A drone's flight controller must be kept from the rotors' vibration, and this piece carries it above the electronics deck. The controller is 94.5 x 44.3 mm, weighs 75 g and is fixed with foam tape. Four silicone damping balls, 13 mm across, stand on the deck at (±14, ±58) from its centre; each has a neck 7 mm across for a 2.5 mm thick plate. On both sides of a 44 mm wide strip of the deck, a hand must reach down past it to the plugs below. It sits dry under a canopy, and 100 are needed a year.

Dampers and hands settle most of this plate. It is 44 mm wide, the same as the strip below, so it doesn't narrow the way for a hand. The dampers' necks ask for 2.5 mm of thickness and 7 mm holes.

The length is 132 mm. That leaves 4.5 mm of material outside each damper hole, both at the ends and at the sides. The controller's ends lie at ±47.25 mm and the damping balls begin at 51.5, so there are 4.25 mm between them in plan.

Phenolic laminate sheet is stiff enough for 75 g on four supports, doesn't conduct under the electronics, and is cheap. Holes and outline are routed from the sheet in one set-up, with no tool to pay for at 100 a year. The corners have an 8 mm radius, and a 20 x 60 mm window is cut in the middle.

The part in FreeCAD (millimetres):

```python
"""Autopilot plate."""

import FreeCAD as App
import Part
from FreeCAD import Vector

PLATE_T = 2.5
SPINE_W = 44
DAMPER_NECK = 7
PILOT_PLATE_L = 132
PILOT_DAMPERS = [(x, y) for x in (14, -14) for y in (58, -58)]


def rounds(points, d, length):
    """Cylinders from the XY plane upwards."""
    return [Part.makeCylinder(d / 2, length, Vector(x, y, 0)) for x, y in points]


def block(x, y, z, corner):
    """A box between two values on each axis, its upright edges rounded."""
    box = Part.makeBox(x[1] - x[0], y[1] - y[0], z[1] - z[0], Vector(x[0], y[0], z[0]))
    upright = [e for e in box.Edges if e.BoundBox.ZLength > (z[1] - z[0]) / 2]
    return box.makeFillet(corner, upright)


def both(half):
    return (-half, half)


plate = block(both(SPINE_W / 2), both(PILOT_PLATE_L / 2), (0, PLATE_T), 8)
plate = plate.cut(rounds(PILOT_DAMPERS, DAMPER_NECK, PLATE_T))
plate = plate.cut(block(both(10), both(30), (0, PLATE_T), 6))

result = plate.removeSplitter()
Part.show(result)
```
